Each front door of a tall printer gets one long upright pull handle. We want the grip itself, without its posts and end caps.

The door is 1404 mm high and flat. Two round stainless posts, 24 mm thick, stand square on it, 620 mm apart and evenly about the grip's middle. They end 62 mm from the door's face; their ends will be hollowed to fit the grip and welded to it. Short and tall people should both find a hold, and a gloved hand must pass behind the grip everywhere. Both ends are closed later by welded caps.

Allow for a hard pull of 300 N at the middle. The handle is touched all day and must not show wear. It's the first thing a visitor sees, so a gentle outward curve is welcome. Two a machine, 240 a year.

A 32 mm tube fills the hand, and 836 mm from end to end covers the reach of short and tall users. It is bent to one radius of 2600 mm, with its middle furthest from the door. The axis stands 90 mm out at the crown, 71 mm at the posts and 56 mm at the ends. Behind the tube that leaves 74 mm at the middle and still 40 mm at the tips, so a gloved hand passes everywhere.

At 71 mm the tube's underside dips below the posts' 62 mm ends, which gives the hollowed ends metal to fit.

A pull of 300 N between posts 620 mm apart makes 46.5 N m. With a 1.5 mm wall the tube sees 46,500 / 1047 = 44 MPa.

Stainless 304 is polished and has no coating to wear off. One constant radius can be roll bent, without a former of its own.

The part in build123d (millimetres):

```python
"""Handle bow. Its upright length runs along y, the door's face is z = 0, and its crown points to +z."""

import math
from build123d import *

X = Vector(1, 0, 0)
HANDLE_D = 32
HANDLE_WALL = 1.5
HANDLE_L = 836
HANDLE_R = 2600
HANDLE_OUT = 90
HANDLE_SWEEP = math.degrees(math.asin(HANDLE_L / 2 / HANDLE_R))
wall = HANDLE_WALL

axis = Axis((0, 0, HANDLE_OUT - HANDLE_R), X)
with BuildPart() as p:
    with BuildSketch(Plane.XZ, mode=Mode.PRIVATE) as s:
        with Locations((0, HANDLE_OUT)):
            Circle(HANDLE_D / 2)
            if wall:
                Circle(HANDLE_D / 2 - wall, mode=Mode.SUBTRACT)
    revolve(s.sketch.rotate(axis, -HANDLE_SWEEP), axis, 2 * HANDLE_SWEEP)

result = p.part
```
